Three cross pins, all alike, are needed in each breaker mechanism, 1,200 a year: one stops the falling crank and anchors the pawl's spring, one anchors the latch's reset spring, and one stops the latch link. Each passes through 6 mm holes in two steel cheeks, 3 thick and 80 over their outer faces. From the right cheek's outer face, the pawl spring's hook (0.9 wire) sits at 9 and the reset spring's hook (1.2 wire, pulling up to 45 N) at 63.2, and neither may wander as the levers snap over; fitters place the pins with ordinary hand tools, and the breaker works indoors.

One pin that suits all three places saves the fitter from sorting near-identical ones, so each has both hook grooves even where no spring hangs. The grooves are 2 wide and 4 mm in diameter, at 9 and 63.2 from the right cheek's outer face, and keep the hooks from creeping along the pin.

The weakest section is the groove under the reset spring. There 45 N, at 15.3 and 61.7 from the middles of the cheeks, gives 0.55 N m; on 6.3 mm³ that is about 90 MPa, well within C45. The blows of the falling levers are still to be tested.

The pin is bright bar, ground to 5.94 for the 6 mm holes. An E-clip groove outside each cheek leaves 0.4 of float, so the clips go on without force although the welded cheeks vary a little. The overall length is 85.3, and the pin is zinc plated.

The part in FreeCAD (millimetres):

```python
"""Anchor pin."""

import FreeCAD as App
import Part
from FreeCAD import Vector

PLATE = 4
PLAY = 0.06
MECH_W = 80
MIDDLE_LINK_T = 8
TOGGLE_Y = (MIDDLE_LINK_T + PLATE) / 2 + 0.2
PAWL_Y = -14
PEG_D = 6
HOOK_D = 4
HOOK_W = 2
LONG_REACH = 15
RESET_SPRING_Y, PAWL_SPRING_Y = TOGGLE_Y + PLATE / 2 + LONG_REACH, PAWL_Y - PLATE / 2 - LONG_REACH
CLIP, PIN_END = {5: (4, 9, 0.7), 6: (5, 11, 0.7), 8: (6, 12, 0.7)}, 1.5
PIN_FLOAT = 0.4  # between each clip and the bent or welded piece that its pin passes through


def turned(diameter, start, end, bore=0, edge=0):
    """A round piece along z, from start to end; edge chamfers both ends."""
    piece = Part.makeCylinder(diameter / 2, end - start, Vector(0, 0, start))
    if edge:
        piece = piece.makeChamfer(edge, [e for e in piece.Edges if isinstance(e.Curve, Part.Circle)])
    if bore:
        piece = piece.cut(Part.makeCylinder(bore / 2, end - start, Vector(0, 0, start)))
    return piece


def hook_groove(middle):
    return turned(PEG_D + 1, middle - HOOK_W / 2, middle + HOOK_W / 2, bore=HOOK_D)


d = 6
grip = MECH_W
hooks = [MECH_W / 2 + y for y in (PAWL_SPRING_Y, RESET_SPRING_Y)]

groove, _, thick = CLIP[d]
neck = thick + 0.05
part = turned(d - PLAY, -grip - PIN_FLOAT - neck - PIN_END, PIN_FLOAT + neck + PIN_END, edge=0.4)
for start in (PIN_FLOAT, -grip - PIN_FLOAT - neck):
    part = part.cut(turned(d, start, start + neck, bore=groove))
for along in hooks:
    part = part.cut(hook_groove(-along))

result = part
Part.show(result)
```
